This is the outer sheet of a servo motor's stator, the ring that closes the magnetic path behind the teeth. All sizes are from the motor's axis.

Inside it stand twelve teeth, 14 mm wide and 30 degrees apart, the first at 0 degrees. Their square ends reach 74.625 mm and must be gripped and kept from turning. Each tooth's flux divides to both sides. Between the teeth, flat coil formers reach 73.0 mm out, with corners at 75.5 mm radius.

Outside is an aluminium housing with a 166.00 mm bore. It must grip the stack by itself from -20 to 150 C, and it can be heated to 160 C for assembly. The peak torque is 46 N m. The stack is 55 mm long and has to be lined up on a mandrel at 270 degrees.

With 110 sheets of 0.5 mm in each motor, we need 440 000 a year.

At 440 000 a year the sheet is stamped in a progressive die, from M400-50A strip sold with bonding varnish that is baked to join the stack.

The outside is 166.32 mm, 0.32 mm over the housing's bore, and is held to 0.02 mm either way. Up to 150 C the aluminium outgrows the steel by 11.4e-6 x 166 x 130 = 0.246 mm. An outside of 166.25 mm would leave only 0.004 mm, and an H7 bore may be 0.04 mm over size, so the hot stack could be 0.036 mm loose and turn in the housing. With 166.32 mm, at least 166.30 - 166.04 - 0.246 = 0.014 mm of grip is left at 150 C, which holds about 100 N m in a housing wall of 5.5 mm. At -20 C that wall is stretched to about 140 MPa at most, which 6063-T6 bears. At 160 C the housing opens by about 0.5 mm and the stack still drops in. This stack widens the spigot at the housing's rear end by about 0.06 mm more than one of 166.25 mm would. The housing's designer is asked to turn the spigot that much smaller, to 171.66 mm instead of 171.72 mm, or the rear housing may jam on it, and to hold the bore to H7.

The inside is twelve-sided, with flats at 73.1 mm, because the coil formers are flat. Each flat has a notch 14.04 mm wide with its floor at 74.6 mm. The tooth's end is pressed in by 0.025 mm, and the notch's sides take the torque.

The ring is at least 7.4 mm wide, which covers the 7 mm that half a tooth's flux needs. A notch 4 mm wide in the outside clocks the sheets on the mandrel.

The part in CadQuery (millimetres):

```python
"""Stator lamination. The yoke."""

import math

import cadquery as cq

SHEET_T = 0.5
STATOR_D = 166
STATOR_SHRINK = 0.32  # over the housing's bore; the aluminium still grips the steel at 150 C
NOTCH = (4, 1)  # it clocks the yoke on the stacking and shrinking mandrels
TEETH = 12
TOOTH_W = 14
YOKE_R = 73.1
TOOTH_KEY = 1.5
TOOTH_PLAY = 0.04
HALF_PITCH = 180 / TEETH

outer_r = (STATOR_D + STATOR_SHRINK) / 2
notch_x = NOTCH[0] / 2
notch_top = -STATOR_D / 2 + NOTCH[1]
notch_mouth = -math.sqrt(outer_r**2 - notch_x**2)

corner_r = YOKE_R / math.cos(math.radians(HALF_PITCH))
corner_angles = [math.radians(HALF_PITCH * (2 * i + 1)) for i in range(TEETH)]
corners = [(corner_r * math.cos(a), corner_r * math.sin(a)) for a in corner_angles]

bore = cq.Workplane("XY").polyline(corners).close().extrude(SHEET_T)
keyways = (
    cq.Workplane("XY")
    .polarArray(YOKE_R, 0, 360, TEETH)
    .rect(2 * TOOTH_KEY, TOOTH_W + TOOTH_PLAY)
    .extrude(SHEET_T)
)

lamination = (
    cq.Workplane("XY")
    .moveTo(notch_x, notch_mouth)
    .threePointArc((0, outer_r), (-notch_x, notch_mouth))
    .lineTo(-notch_x, notch_top)
    .lineTo(notch_x, notch_top)
    .close()
    .extrude(SHEET_T)
    .cut(bore)
    .cut(keyways)
)

result = lamination
```
